Cover for the back of a prosthetic hand, 5 a year. It keeps fingers and dust off the drives and takes knocks, but no gripping force.

Datum: wrist axis at the wrist seam; z up, x toward the back, y toward the little finger.
- Palm half: meets it at x 4.5 up to z 42, then at x 3.5.
- Forearm: round, radius 24, just below z 0; the hand turns on it, so leave a gap.
- Hand frame: M3 inserts facing back at (10.5, −37, 85), (13.5, 17.5, 81) and (11.3, ±15, 11.5).
- Finger drives: four blocks 12 mm wide at y −32, −12, 8 and 28, with knuckles at z 112.5, 121.5, 113 and 104. The backs of the first three reach x 15.4; the little finger's leans 7° toward the palm and reaches only x 12.1. Under the index finger's block, its motor bracket and a screw head come down to z 86 beside the first insert. A release key enters each from above.
- Thumb base: beyond y −18 it sweeps back to x 11 near z 30.
- A motor 12 × 10 mm lies across the hand at z 56, ending near y 31.

Overall room: y −50 to 45, x up to 27. Indoors, dry.

Since the shell carries no grip, a 2.3 mm wall of ABS is enough, and filament printing gives its rounded shape without a mould. It prints on the seam with the back upward, so the layers show there as fine contour lines.

The seam keeps a 0.2 mm gap and steps by 1 mm at z 42, as the palm half does. At the wrist the edge stops 0.25 mm above the seam plane.

Four M3 screws hold it. Each head sinks into a 6.2 mm counterbore with 2.2 mm of plastic beneath, on a boss that reaches the frame's insert.

The upper edge steps with the knuckles. The openings for the drive blocks leave at least 0.3 mm a side and run out through this edge, so the release key can pass. At the index finger this thins the wall to about 1.2 mm by the edge. A 2 mm deck closes the hand below the knuckles. The wall is cut away for the thumb's sweep and hollowed round the motor's end.

CAD program (CadQuery, mm):

```python
"""Back shell."""

from math import cos, hypot, radians, sin
import cadquery as cq

WALL = 2.3  # hand and forearm shells
SEAM_X, UPPER_SEAM_X, SEAM_STEP_Z, SEAM_GAP = 4.5, 3.5, 42, 0.2
RING_GAP = 0.5  # between the turning hand and the forearm
M3_CLEAR = 3.4
M3_HEAD_ROOM = 6.2
MODULE = 0.7
WORM_PITCH_D = 8
WORM_LEAD = 2.2
BLOCK_BASE = -15
BLOCK_W = 12
MOUNT_T = 2.5
MOTOR_FACE = BLOCK_BASE - MOUNT_T
N20_W = 12
N20_T = 10
N20_GEARS = 9
N20_CAN = 15
KNUCKLE_X = -3
BLOCK_BACK, BLOCK_CHAMFER = 18.4, 3.3
FINGERS = {
    "index": (-32, 112.5, 62, 59.4, 39.5, -5),
    "middle": (-12, 121.5, 62, 59.4, 55, -5),
    "ring": (8, 113, 58, 54.9, 70, 0),
    "little": (28, 102, 50, 47.8, 66, 0),
}
SWING_AT = (3.5, -12.5)
SWING_TEETH, SWING_Z, SWING_SKEW, SWING_SHIFT = 18, 56, 14, WORM_LEAD / 2  # height of the worm, its angle to the back of the hand, and its shift toward the thumb side
SWING_X = (MODULE * SWING_TEETH + WORM_PITCH_D) / 2
CHASSIS_X = -13
CHASSIS_T = 3
TAB_Z = 62
TAB_LEAN = 7
TAB_R = 3
FOOT_Z = (5, 15)
PALM_ROWS = [
    (0, -24, 24, -24, 24, 2, 2, 2, 2, 0, 0), (10, -23.6, 23.4, -24, 23.8, 2, 2, 2, 2, 0, 0),
    (22, -24.5, 23, -28, 25.5, 2.05, 2.2, 2.1, 2.2, -1, 0), (36, -24, 23.5, -35, 30, 2.05, 2.9, 2.4, 2.4, -4, 0.02),
    (50, -23.5, 24, -41, 35, 2.05, 3.8, 3, 2.6, -8, 0.04), (65, -23.3, 23, -43.5, 38.5, 2.15, 4.6, 4, 2.8, -9, 0.05),
    (82, -23.8, 20.6, -44.5, 40, 2.5, 5.4, 5.6, 3, -9, 0.065), (98, -24, 19.6, -44.4, 40, 2.9, 5.6, 5.8, 3.5, -9, 0.07),
    (112, -23.4, 18.6, -44, 40, 3, 5.6, 5.6, 4.2, -9, 0.07), (128, -22.5, 17.6, -44, 40, 3, 5.6, 5.6, 4.4, -9, 0.07)]
DECK_DROP = 9.6
DECK_T = 2
BLOCK_WAY_Z = (-20, 11)  # a gear block's room, from its knuckle: it runs out through the back's lip, so that the release key passes
BACK_LIP = [(-50, 113), (-40, 113.5), (-35, 117), (-33, 122.5), (-12, 123), (-9, 118), (-3, 116), (12, 113), (22, 106), (50, 103)]
RECESS_SIDE = [(-30, 65.5), (-20.6, 65.5), (-13.5, 51.5), (4, 51.5), (8, 44), (11.2, 34), (11.4, 26), (9.5, 20.5), (5, 17.5), (-8, 17.8), (-30, 18)]
BACK_SCREWS = [(12.7, -37, 85), (15.7, 17.5, 81), (13.5, -15, 11.5), (13.5, 15, 11.5)]
BACK_GRIP = 2.2
BACK_MOUTH = 0.5
BRACKET_WAY = [(-41, 88.2), (-36.6, 88.2), (-35, 87.4), (-34, 85.2), (-29, 85.2), (-29, 92), (-41, 92)]  # the index finger's bracket passes the first screw's bosses


def polar(r, angle):
    return r * cos(radians(angle)), r * sin(radians(angle))


def rod(at, d, length):
    """A cylinder along x."""
    return cq.Workplane("YZ", origin=at).circle(d / 2).extrude(length)


def even(rows, steps, count):
    """Rows at even steps, on curves that pass through the given ones and never overshoot them."""
    rates = [[(v - u) / h for u, v in zip(a, b)] for a, b, h in zip(rows, rows[1:], steps)]
    slopes = [rates[0], *([2 * p * q / (p + q) if p * q > 0 else 0 for p, q in zip(a, b)] for a, b in zip(rates, rates[1:])), rates[-1]]
    for i in range(count):
        s, k = i * sum(steps) / (count - 1), 0
        while k < len(steps) - 1 and s > steps[k]:
            s, k = s - steps[k], k + 1
        t, h = s / steps[k], steps[k]
        yield [(1 + 2 * t) * (1 - t) ** 2 * a + t * (1 - t) ** 2 * h * p + t * t * (3 - 2 * t) * b + t * t * (t - 1) * h * q
               for a, b, p, q in zip(rows[k], rows[k + 1], slopes[k], slopes[k + 1])]


def oval(k, count, fullness):
    """Point k of a unit section: fullness 2 is a circle, 6 nearly a square."""
    c, s = polar(1, 360 * k / count)
    r = (abs(c) ** fullness + abs(s) ** fullness) ** (-1 / fullness)
    return c * r, s * r


def closed(points):
    edge = cq.Edge.makeSpline([cq.Vector(*p) for p in points], periodic=True, parameters=list(range(len(points) + 1)))
    return cq.Wire.assembleEdges([edge])


def palm_skin(wall):
    """The body of the hand, or the room that a wall leaves in it."""
    rows = list(even(PALM_ROWS, [b[0] - a[0] for a, b in zip(PALM_ROWS, PALM_ROWS[1:])], 17))
    wires = []
    for i, (z, palm, back, thumb, little, *full, crown, cup) in enumerate(rows):
        below, above = rows[max(i - 1, 0)], rows[min(i + 1, len(rows) - 1)]
        inset = [wall * hypot(1, (above[k] - below[k]) / (above[0] - below[0])) for k in (1, 2, 3, 4)]
        points = []
        for k in range(32):
            c, s = oval(k, 32, full[k // 8])
            middle = crown * max(c, 0)
            y = middle + s * (little - inset[3] - middle if s > 0 else middle - thumb - inset[2])
            x = c * (back - inset[1]) if c > 0 else -c * (palm + inset[0] - cup * y)
            points.append((x, y, z + bool(wall) * (0.5 * (i == len(rows) - 1) - 0.5 * (i == 0))))
        wires.append(closed(points))
    return cq.Solid.makeLoft(wires)


TAB_CENTRE = cq.Location((CHASSIS_X - CHASSIS_T - TAB_R, 0, TAB_Z))
LEAN = TAB_CENTRE * cq.Location((0, 0, 0), (0, 1, 0), -TAB_LEAN) * TAB_CENTRE.inverse


def knuckle(finger):
    y, z = FINGERS[finger][:2]
    at = cq.Location((KNUCKLE_X, y, z))
    return LEAN * at if finger == "little" else at


SWING = cq.Plane(origin=(*SWING_AT, SWING_Z), xDir=(*polar(1, SWING_SKEW), 0), normal=(*polar(1, SWING_SKEW - 90), 0))  # as a digit's drive: y along the wheel's axis, z along the worm


def stairs(drop, inset=0):
    """A line across the hand, that far under each knuckle."""
    places = [knuckle(f).toTuple()[0] for f in FINGERS]
    rows = [(y, z - drop) for _, y, z in places]
    points = [(-60, rows[0][1])]
    for (y0, z0), (y1, z1) in zip(rows, rows[1:]):
        y = (y0 + y1) / 2 + (inset if z1 > z0 else -inset)
        points += [(y, z0), (y, z1)]
    return points + [(60, rows[-1][1])]


def hand_shell():
    """Both shells in one, before the seam parts them."""
    deck = (
        cq.Workplane("YZ", origin=(-40, 0, 0))
        .polyline(stairs(DECK_DROP) + stairs(DECK_DROP + DECK_T, 1.6)[::-1]).close()
        .extrude(80)
    )
    room = cq.Workplane(obj=palm_skin(WALL)).cut(deck)
    shell = cq.Workplane(obj=palm_skin(0)).cut(room)
    shell = shell.cut(cq.Workplane(origin=(0, 0, -1)).box(80, 80, 1 + RING_GAP / 2, centered=(True, True, False)))
    for f in FINGERS:  # openings for the gear blocks
        x, y, z = knuckle(f).toTuple()[0]
        shell = shell.cut(
            cq.Workplane(origin=(x - 7.5, y, z - 13))
            .box(7.5 + BLOCK_BACK - BLOCK_CHAMFER, BLOCK_W + 0.8, 13, centered=(False, True, False))
        )
        back, half = BLOCK_BACK + 0.3, BLOCK_W / 2 + 0.3
        nose = [(0, half), (back - BLOCK_CHAMFER, half), (back, half - BLOCK_CHAMFER)]
        shell = shell.cut(
            cq.Workplane(cq.Plane(knuckle(f))).workplane(offset=BLOCK_WAY_Z[0])
            .polyline(nose + [(u, -v) for u, v in nose[::-1]]).close()
            .extrude(BLOCK_WAY_Z[1] - BLOCK_WAY_Z[0])
        )
    # room for the swing motor's end
    for d, length in ((N20_W + 0.8, N20_GEARS + N20_CAN + 0.4), (N20_T - 0.6, N20_GEARS + N20_CAN + 2.4)):
        shell = shell.cut(
            cq.Workplane(SWING).workplane(offset=SWING_SHIFT + MOTOR_FACE)
            .center(SWING_X, 0).circle(d / 2).extrude(-length)
        )
    recess = (
        cq.Sketch()
        .polygon(RECESS_SIDE + RECESS_SIDE[:1])
        .vertices(cq.selectors.BoxSelector((-29, 0, -1), (20, 80, 1)) - cq.selectors.NearestToPointSelector((*RECESS_SIDE[3], 0)))
        .fillet(6)
    )
    return shell.cut(cq.Workplane("XZ", origin=(0, -50, 0)).placeSketch(recess).extrude(-32))


def palm_side():
    """All that lies beyond the stepped seam, toward the palm."""
    gap = SEAM_GAP / 2
    points = [(SEAM_X + gap, -5), (SEAM_X + gap, SEAM_STEP_Z + gap), (UPPER_SEAM_X + gap, SEAM_STEP_Z + gap), (UPPER_SEAM_X + gap, 140), (-50, 140), (-50, -5)]
    return cq.Workplane("XZ", origin=(0, -60, 0)).polyline(points).close().extrude(-120)


bosses = cq.Workplane()
for x, y, z in BACK_SCREWS:
    bosses = bosses.union(rod((x - BACK_GRIP, y, z), 8.2 if z > FOOT_Z[1] else 7.2, 15))
bosses = (
    bosses
    .cut(cq.Workplane("YZ").polyline(BRACKET_WAY).close().extrude(BACK_SCREWS[0][0] - 0.6))
    .intersect(cq.Workplane(obj=palm_skin(WALL / 2)))
)

lip = (
    cq.Sketch()
    .polygon(BACK_LIP + [(50, 140), (-50, 140)] + BACK_LIP[:1])
    .vertices(cq.selectors.BoxSelector((-49, 0, -1), (49, 200, 1)))
    .fillet(2)
)
shell = (
    hand_shell()
    .cut(palm_side())
    .cut(cq.Workplane("YZ").placeSketch(lip).extrude(40))
    .union(bosses)
)
for x, y, z in BACK_SCREWS:
    reach = M3_HEAD_ROOM / 2 + 0.3
    mouth = cq.selectors.BoxSelector((x + 0.3, y - reach, z - reach), (x + 15, y + reach, z + reach), boundingbox=True)
    shell = (
        shell.cut(rod((x, y, z), M3_HEAD_ROOM, 15))
        .edges(mouth).chamfer(BACK_MOUTH)
        .cut(rod((x, y, z), M3_CLEAR, -5))
    )

result = shell
```
